- Keeps spray and wash water out of the joint between an obstacle radar and the plastic canopy roof it stands on, on a farm drone.
- Radar foot: 88 mm square, corners of 20 mm radius.
- Four M4 screws on a 56 mm square, each inside a metal spacer 8 mm across and 5 mm high. The spacers carry the clamp and fix the gap.
- The radar's plug and lead pass a 14 mm hole in the roof, in the middle of the four screws.
- The roof is vacuum formed, so its thickness and flatness vary.
- 300 a year; sun, pesticide mist, daily hosing.

The gap is fixed at 5 mm by the spacers, so the pad only has to fill it and press on both faces. A hard gasket would leak wherever the formed roof dips. Closed-cell foam follows the surface and doesn't soak up liquid.

It is cut 8 mm thick and squeezed to 5. Those 3 mm take up the roof's unevenness, and the spacers keep anyone from crushing it further.

The outline matches the radar's foot, 88 mm square with 20 mm corners, so there is no ledge to hold water. The middle hole is 14 mm, like the roof's. The four screw holes are 9 mm, which leaves 0.5 mm round each spacer, so that no foam is trapped under its end.

Laser cutting from sheet needs no die for 300 pieces.

CAD program (build123d, mm):

```python
"""Radar pad."""

from build123d import *

CLEAR = {3: 3.4, 4: 4.5, 5: 5.5, 6: 6.6}  # clearance holes
RADAR_SIDE = 88
RADAR_BOLTS = 56
RADAR_PAD_T = 8
SPACER_M4 = 8


def grid(dx, dy):
    return [(x, y) for x in (-dx / 2, dx / 2) for y in (-dy / 2, dy / 2)]


RADAR_HOLES = [(CLEAR[4], grid(RADAR_BOLTS, RADAR_BOLTS)), (14, [(0, 0)])]  # screws and plug

with BuildPart() as pad:
    with BuildSketch():
        RectangleRounded(RADAR_SIDE, RADAR_SIDE, 20)
        for d, places in RADAR_HOLES:
            with Locations(*places):
                Circle(max(d, SPACER_M4 + 1) / 2, mode=Mode.SUBTRACT)
    extrude(amount=RADAR_PAD_T)

result = pad.part
```
